The main shaft of a circuit breaker lies in half-open saddles moulded on the front of an insulating casing. Near each end something must close the saddle from the front. Positions are from the shaft's axis.

- Shaft: 19.95 diameter, turns 53° back and forth, 10,000 times.
- Seat on the casing: a flat 14 along the shaft and 54 high, 14 behind the axis.
- Two M6 threaded inserts in that seat, 20 above and below the axis; washers 12 across.
- The saddle's nose rises from the seat to 4 behind the axis. It is 12 along the shaft and up to 19 high, and mustn't be touched.
- A cam on the shaft begins 7.5 from the seat's middle.
- At the left cap, the back of the trip unit stands 14 in front of the axis.
- Load: about 1 kN forward, as the breaker starts to open. Fault forces are proved on the whole breaker.
- Live parts lie behind the casing, so it must insulate.
- Two in a breaker, 6,000 a year.

An insulating bearing that keeps its shape when warm suggests a glass-filled thermoset, so the cap is compression moulded in BMC.

It is a U that passes over the shaft and the saddle's nose and stands on two ears. The bore is 20.3 at its narrowest, 0.35 over the shaft, so a slightly bent shaft still turns. The screw holes let the cap sit 0.3 too high or too low, which would take most of that play, so it is centred on the shaft before the screws are tightened. The same width runs on to the seat and clears the 19 nose. The arch is 13.5 in radius: the washers begin 14 from the axis, and half a millimetre is left. As much is left in front, to the trip unit. That gives walls of 3.3 × 12, and 1 kN over two of them is 13 MPa in tension. Bending in the crown comes on top and is the greater part. If the shaft pressed on a single line, the moment would be about 0.2 × 1,000 N × 11.8 mm = 2,360 N mm, and the stress 110 MPa, which is about what BMC breaks at. The close fit spreads the load and lowers this, but by how much isn't known, so the cap has to be load tested.

The 12 length leaves 1.5 to the cam. The mould parts halfway along the shaft, with draft both ways. The 6.6 screw holes, across that direction, are drilled afterwards through ears 8.5 thick.

The part in CadQuery (millimetres):

```python
"""Bearing cap.

The shaft's axis is z, with z = 0 halfway along the cap; x points back to the seat and y up.
MAIN and SADDLE_Y are places in the breaker, of which only the distance from axis to seat is used.
"""

import cadquery as cq

DRAFT = 0.5

MAIN = (50, 190)
MAIN_D = 20
MAIN_PLAY = 0.3
SADDLE_Y = 64
SADDLE_SCREW = 20
SADDLE_CAP_T = 8.5

drilled = True

foot, bore, arch = SADDLE_Y - MAIN[0], (MAIN_D + MAIN_PLAY) / 2, MAIN_D / 2 + 3.5

# The arch and its foot narrow both ways from the parting at z = 0
cap = (
    cq.Workplane("XY")
    .moveTo(0, -arch)
    .lineTo(foot - 4, -arch)
    .lineTo(foot - 4, arch)
    .lineTo(0, arch)
    .threePointArc((-arch, 0), (0, -arch))
    .close()
    .extrude(6, both=True, taper=2 * DRAFT)
)
flange = (
    cq.Workplane("XY", origin=(foot - SADDLE_CAP_T / 2, 0, 0))
    .placeSketch(cq.Sketch().rect(SADDLE_CAP_T, 54).vertices().fillet(1))
    .extrude(6, both=True, taper=2 * DRAFT)
)
cap = cap.union(flange)

# The bore is open toward the foot and widens both ways from the parting
saddle = (
    cq.Workplane("XY", origin=(foot / 2, 0, 0))
    .slot2D(foot + 2 * bore, 2 * bore)
    .extrude(6, both=True, taper=-DRAFT)
)
cap = cap.cut(saddle)

if drilled:
    screws = (
        cq.Workplane("YZ")
        .pushPoints([(-SADDLE_SCREW, 0), (SADDLE_SCREW, 0)])
        .circle(6.6 / 2)
        .extrude(foot + 1)
    )
    cap = cap.cut(screws)

result = cap
```
